- Sits inside the neck cup of a lampshade and carries the clamp force from the cup's floor to the dome.
- The cup is thin steel, 38.2 mm deep inside and about Ø66. Its rim must rest on the dome's flat crown.
- An M10×1 threaded tube runs through the middle, with a nut under the dome.
- At each end lies a toothed washer, 10.5 × 18 mm. It bites properly when squeezed to 1.2 mm and can give another 0.3 mm.
- The washers earth cup and dome through this part, so its ends must conduct.
- Hidden, dry, and warmed by an LED bulb.
- 3,000 a year; it should cost next to nothing.

Without a strut here, the nut would pull the dome's crown up into the open cup. A piece of stock tube is the cheapest strut: S235 steel, Ø14 × 1.5 mm, sawn to length and tumbled. Zinc plating keeps it from rusting and still conducts at the ends.

The 11 mm bore slips over the M10 tube with 0.5 mm all round, and the Ø14 outside lies within the washers' 18 mm.

Length is the one size that matters. The cup's depth less two squeezed washers is 38.2 − 2.4 = 35.8 mm. The washers then bite as the cup's rim meets the dome. Their last 0.3 mm of give, 0.6 mm for the two, takes up a tube cut too long, but a short one would weaken their bite and with it the earth contact. So the saw cut is 35.8 mm, +0.4/−0.

The model, in OpenSCAD:

```openscad
// Spacer.

$fn = 96;

sheet = 0.8;  // the neck cup's steel
wall = 1.5;
cup_h = 39;
bond_washer = [10.5, 18, 1.2];  // toothed, 0.3 short of flat so that the cup's rim always seats; it earths the cup
spacer_d = 14;
spacer_l = cup_h - sheet - 2 * bond_washer[2];
bore = spacer_d - 2 * wall;
outside = spacer_d;
thickness = spacer_l;

eps = 0.01;

difference() {
    cylinder(d = outside, h = thickness);
    translate([0, 0, -eps])
        cylinder(d = bore, h = thickness + 2 * eps);
}
```
